- Floor between motor and gears in a servo; 50,000 yearly; greased.
- Datum: body centre, metal case's top face.
- Case: 16.2 bore at x -10.3; pocket 17.2 wide beside it; wall between them notched 7 x 7, 2.2 deep, at x -1.3.
- Motor: x -10.3, face z -1.8, boss 5, M1.6 screws y ±5.5; pinion 3.84 across, top z 2.5.
- Wheel 1, driven by it: x -1.3, 15.4 across, z 1.3–2.3.
- Gear 2: 2 mm pin above motor from z 3.4; hollow hub 7 inside, roof z 6.
- Centre bush: x -1.3, 3.6 x 2.3, from z -1.05.
- Bearing: x 9.7, bore 6, z 2.65–5.65, 159 N sideways.
- Potentiometer: x 9.7, 13 across, face z -1, 3 mm shaft upward; ear (2.8, -4.8), z -6.2.
- Cover: bears at z 1; four feet outside the screws, down to z 0; 1.5 pegs, 3.6 long, (3.6, ±7.2).
- Seal ring round 37.4 x 17.4, lowered with cover.
- Screws: (±17.2, ±7.2).

All three gear axes start from this piece, so one PA6-GF30 moulding sets their distances in a single tool. The plate is 1 mm thick.

A hood 6.5 mm across covers the motor pinion and holds gear 2's pin, with 0.25 mm to the hollow hub. A window in its side lets wheel 1 reach the pinion.

The bearing sits on a hollow post with the potentiometer's shaft inside. At 159 N the post's root sees 159 x 3.15 / 30, about 17 MPa. A flat on the post clears wheel 1 by 0.2 mm.

Below, a ring 16.0 mm across locates in the bore and two lips locate in the pocket. The peg sockets have three flats that crush to fit, which takes up moulding scatter. The plate's edge slopes at 20 degrees above the seal, so the ring slides down over it. The gate enters through a 2 mm post on the underside. Its clipped end stays clear of every working face.

CAD program (build123d, mm):

```python
"""Gear deck. z counts from the servo's floor; the brief's datum, the metal case's top face, lies at MIDDLE_TOP."""

import math
from build123d import *

CASE_L = 40
CASE_W = 20
MIDDLE_TOP = 26.2
DRAFT = 1
FINE_DRAFT = 0.6  # in bores and on ribs
LEAD_IN = 0.3  # at the mouths of seats and the ends of spigots
SCREW_X, SCREW_Y = 17.2, 7.2  # four case screws
SCREW_HOLE, SCREW_PILOT = 2.2, 1.7
CORNERS = [(sx * SCREW_X, sy * SCREW_Y) for sx in (-1, 1) for sy in (-1, 1)]
SEAM_WALL = 1.3
SEAM_GROOVE_H = 0.43
SEAM_R = 1  # at the inner walls' corners
STAGES = [(0.3, 10, 50, 0.4), (0.3, 11, 49, 0.5), (0.4, 10, 35, 0.4), (0.5, 12, 32, 0.3)]  # module, pinion, wheel, shift
WHEELS = [(module, wheel, -shift) for module, pinion, wheel, shift in STAGES]  # on gears 1, 2 and 3 and on the output
CENTRES = [module * (pinion + wheel) / 2 for module, pinion, wheel, shift in STAGES]
FACES = [1, 1.3, 2.2, 3.7]  # the wheels' widths
OUTPUT_X = 9.7
CENTRE_X = OUTPUT_X - CENTRES[3]
MOTOR_X = CENTRE_X - CENTRES[0]
END_FLOAT = 0.05
WHEEL_GAP = 0.35  # more than two neighbours can float toward each other
WHEEL_1_Z = 27.5
WHEEL_2_Z = WHEEL_1_Z + FACES[0] + WHEEL_GAP
PINION_3_Z = WHEEL_2_Z + FACES[1] + WHEEL_GAP
OUTPUT_Z = PINION_3_Z
WHEEL_3_Z = OUTPUT_Z + FACES[3] + WHEEL_GAP
HAT_ROOF = 2
HAT_H = WHEEL_3_Z - WHEEL_GAP - WHEEL_2_Z
PINION_2_Z = WHEEL_2_Z + HAT_H - HAT_ROOF
PRESS = 0.03
LIGHT_PRESS = 0.02
SLIP = 0.01  # of the bearings on their journal and post, and of the centre pin in its bushes
PIN_D = 2
BUSH_D = 3.6
BUSH_L = 2.3
DECK_BUSH_Z = WHEEL_1_Z - END_FLOAT - BUSH_L
IDLER_PIN_Z = 29.6
BEARING = (6, 10, 3)  # MR106: bore, outside, width; rated 218 N static. On this post it takes 133 N at the servo's 0.83 N m, and 159 N when the motor stalls at 0.99 N m
LOWER_BEARING_Z = WHEEL_2_Z
LOWER_BEARING_TOP = LOWER_BEARING_Z + BEARING[2]
JOURNAL_D = BEARING[0] - SLIP
CORNER_POST_D = 3.6
BUSH_BOSS_D = 5.8
DOWEL_D = 1.5
DOWEL_L = 3.6
DOWEL_CRUSH = 0.08  # three flats in each socket lie so much inside the peg's diameter, and crush to fit
DOWELS = [(3.6, side * 7.2) for side in (-1, 1)]
DECK_T, MOTOR_PLAY, PILOT_PLAY = 1, 0.05, 0.1  # round the motor's boss, and a side in the middle case
DECK_TOP = MIDDLE_TOP + DECK_T
HOOD_D, HOOD_BORE, HOOD_ROOM_Z, HOOD_CLEAR = 6.5, 4.3, 28.9, 0.2
POST_D, POST_FLOOR = 7, 2  # the post carries the lower bearing; the plate is thicker under it
POT_Z = DECK_TOP - POST_FLOOR
WALL = 1
LIP_H = 1.2
RING_LEAD, RING_LEAD_R = 20, 0.2  # the slope of the plate's edge above the seam's groove, in degrees, and the radius at both its ends
GATE_POST_AT, GATE_POST_D = (-0.3, 5.5), 2  # the sprue's root stays on, and ends free in the electronics pocket
MOTOR_Z = 24.4
MOTOR_BORE = 16.2
MOTOR_BOSS_D = 5
MOTOR_BOSS_H = 1
MOTOR_SCREW_Y = 5.5
MOTOR_SCREW_D = 1.6
POT_D = 13
POT_H = 6
POT_EAR_T = 0.8
POT_SHAFT_D = 3
POT_EAR = (-6.9, -4.8)
POT_SCREW_D = 2
POT_SCREW_AT = (OUTPUT_X + POT_EAR[0], POT_EAR[1])
POT_CUP_H = 2.5
MIDDLE_WALL = 1.4
CUT = Mode.SUBTRACT


def slope(degrees):
    return math.tan(math.radians(degrees))


def drawn(sketch, z0, z1, draft=0):
    """The sketch drawn out from z0 up or down to z1, narrowing by the draft."""
    if draft < 0:
        with BuildSketch() as wide:
            offset(sketch, abs(z1 - z0) * slope(-draft))
        return drawn(wide.sketch, z1, z0, -draft)
    with BuildPart() as body:
        with BuildSketch(Plane.XY.offset(z0)):
            add(sketch)
        extrude(amount=abs(z1 - z0), taper=draft)
        if z1 < z0:
            mirror(about=Plane.XY.offset(z0), mode=Mode.REPLACE)
    return body.part


def rounded(length, width, radius, at=(0, 0)):
    with BuildSketch() as outline:
        with Locations(tuple(at)):
            RectangleRounded(length, width, radius)
    return outline.sketch


def span(x0, x1, width, radius):
    return rounded(x1 - x0, width, radius, ((x0 + x1) / 2, 0))


def inset(by, radius):
    """The case's outline, set in all round."""
    return rounded(CASE_L - 2 * by, CASE_W - 2 * by, radius)


def post(at, d, z0, z1, draft=FINE_DRAFT):
    """A round boss or core pin, d across at z0, narrowing toward z1."""
    with BuildPart() as body:
        with Locations(at):
            add(turned([(0, z0), (d / 2, z0), (d / 2 - abs(z1 - z0) * slope(draft), z1), (0, z1)]))
    return body.part


def seat(at, d, z0, z1):
    """A straight hole from z0 to z1, with a lead-in at z0."""
    way = math.copysign(1, z1 - z0)
    with BuildPart() as hole:
        with Locations(at):
            add(turned([(0, z0), (d / 2 + LEAD_IN, z0), (d / 2, z0 + way * LEAD_IN), (d / 2, z1), (0, z1)]))
    return hole.part


def turned(profile):
    """A round body from its half section of (radius, z) corners."""
    with BuildPart() as body:
        with BuildSketch(Plane.XZ):
            Polygon(*profile, align=None)
        revolve(axis=Axis.Z)
    return body.part


def tip_d(module, teeth, shift):
    return module * (teeth + 2 + 2 * shift)


def seam_outline(out=0, wall=SEAM_WALL):
    """The wall that a seam's ring lies round, or a line so far outside it."""
    return inset(wall - out, SEAM_R + out)


def corner_fields(radius):
    """The case's four corners, as far in as a circle of this radius round each screw."""
    with BuildSketch() as fields:
        for x, y in CORNERS:
            with Locations(tuple(v + math.copysign(CORNER_POST_D - radius, v) for v in (x, y))):
                RectangleRounded(2 * CORNER_POST_D, 2 * CORNER_POST_D, radius)
    return fields.sketch


def hood_room():
    """The motor pinion's room, and the window through which wheel 1 reaches it. Both open downward."""
    window_x = CENTRE_X - tip_d(*WHEELS[0]) / 2 - HOOD_CLEAR
    with BuildPart() as room:
        add(post((MOTOR_X, 0), HOOD_D + 0.6, MOTOR_Z, HOOD_ROOM_Z, 3 * DRAFT))
        add(drawn(span(window_x - 0.1, CENTRE_X, 2 * HOOD_D, 0.5), MOTOR_Z, HOOD_ROOM_Z, DRAFT), mode=Mode.INTERSECT)
        add(post((MOTOR_X, 0), HOOD_BORE, MOTOR_Z, HOOD_ROOM_Z))
    return room.part


motor, centre, output = (MOTOR_X, 0), (CENTRE_X, 0), (OUTPUT_X, 0)
motor_screws = [(MOTOR_X, side * MOTOR_SCREW_Y) for side in (-1, 1)]
pot_screw = POT_SCREW_AT
hood_top, boss_top, ear_top = PINION_2_Z - END_FLOAT, DECK_TOP + 0.15, POT_Z - POT_H + POT_EAR_T
with BuildPart() as deck:
    # The plate's edge leads the upper seam's ring in and backs it; its corners give way to the screws and the cover's feet
    add(drawn(seam_outline(), MIDDLE_TOP, MIDDLE_TOP + SEAM_GROOVE_H, DRAFT))
    extrude(deck.faces().sort_by(Axis.Z)[-1], amount=DECK_T - SEAM_GROOVE_H, taper=RING_LEAD)
    fillet([edge for level in deck.edges().filter_by(Plane.XY).group_by(Axis.Z)[1:] for edge in level], RING_LEAD_R)
    add(drawn(corner_fields(SCREW_HOLE / 2), MIDDLE_TOP, DECK_TOP), mode=CUT)
    # Hood over the motor pinion; it carries gear 2's pin
    add(post(motor, HOOD_D, DECK_TOP, hood_top))
    add(post(centre, BUSH_BOSS_D, DECK_TOP, boss_top))
    # Post for the lower bearing; its shoulder has a flat that clears wheel 1
    add(split(post(output, POST_D, DECK_TOP, LOWER_BEARING_Z), Plane.YZ.offset(CENTRE_X + tip_d(*WHEELS[0]) / 2 + HOOD_CLEAR), mode=Mode.PRIVATE))
    r, top = JOURNAL_D / 2, LOWER_BEARING_TOP
    with Locations(output):
        add(turned([(0, LOWER_BEARING_Z), (r, LOWER_BEARING_Z), (r, top - LEAD_IN), (r - LEAD_IN, top), (0, top)]))
    # Motor seat, which pilots in the middle case's bore
    seat_d = MOTOR_BORE - 2 * PILOT_PLAY
    add(post(motor, seat_d, MIDDLE_TOP, MOTOR_Z, DRAFT))
    add(post(motor, seat_d - 2 * WALL, MOTOR_Z, MIDDLE_TOP, DRAFT), mode=CUT)
    add(post(motor, MOTOR_BOSS_D + 2 * WALL, MIDDLE_TOP, MOTOR_Z, DRAFT))
    add(drawn(span(MOTOR_X, CENTRE_X, BUSH_BOSS_D - 1, 0.3), MIDDLE_TOP, MOTOR_Z, DRAFT))
    add(drawn(rounded(3.8, seat_d - WALL - 0.4, 0.3, motor), MIDDLE_TOP, MOTOR_Z, DRAFT))
    add(post(centre, BUSH_BOSS_D, MIDDLE_TOP, MOTOR_Z, DRAFT))
    # Potentiometer's cup and screw boss
    add(post(output, POT_D + 0.2 + 2 * WALL, MIDDLE_TOP, POT_Z - POT_CUP_H, DRAFT))
    add(post(pot_screw, 2 * POT_SCREW_D, MIDDLE_TOP, ear_top))
    add(post(output, POT_D + 0.1, POT_Z, ear_top, -FINE_DRAFT), mode=CUT)
    # Gate post, as long as the screw boss, so that the sprue is clipped clear of the piece
    add(post(GATE_POST_AT, GATE_POST_D, MIDDLE_TOP, ear_top, DRAFT))
    # Lips that pilot in the electronics pocket; each ends in the socket for one of the cover's dowels
    lip_out = CASE_W / 2 - MIDDLE_WALL - PILOT_PLAY
    for x, y in DOWELS:
        lip = rounded(POT_D - 4, WALL, 0.3, (OUTPUT_X - 0.5, math.copysign(lip_out - WALL / 2, y)))
        socket = rounded(DOWEL_D + 2 * WALL, 2 * (lip_out - abs(y)), 0.3, (x, y))
        for outline in (lip, socket):
            add(drawn(outline, MIDDLE_TOP, MIDDLE_TOP - LIP_H, DRAFT))
        with BuildSketch(mode=Mode.PRIVATE) as hole:
            with Locations((x, y)):
                Circle((DOWEL_D + DOWEL_CRUSH) / 2)
                RegularPolygon((DOWEL_D - DOWEL_CRUSH) / 2, 3, major_radius=False, mode=Mode.INTERSECT)
        add(drawn(hole.sketch, DECK_TOP - DOWEL_L - LEAD_IN, DECK_TOP), mode=CUT)
        add(post((x, y), DOWEL_D + 2 * LEAD_IN, DECK_TOP, DECK_TOP - 2 * LEAD_IN, 45), mode=CUT)
    # Holes
    add(post(motor, MOTOR_BOSS_D + MOTOR_PLAY, MOTOR_Z, MOTOR_Z + MOTOR_BOSS_H + 0.3, 0), mode=CUT)
    add(hood_room(), mode=CUT)
    add(seat(motor, PIN_D - LIGHT_PRESS, hood_top, IDLER_PIN_Z), mode=CUT)
    add(seat(centre, BUSH_D - PRESS, boss_top, DECK_BUSH_Z), mode=CUT)
    add(post(output, POT_SHAFT_D + 0.35, LOWER_BEARING_TOP, POT_Z), mode=CUT)
    add(post(pot_screw, SCREW_PILOT, ear_top, MIDDLE_TOP), mode=CUT)
    for at in motor_screws:
        add(post(at, MOTOR_SCREW_D + 0.3, DECK_TOP, MOTOR_Z), mode=CUT)

result = deck.part
```
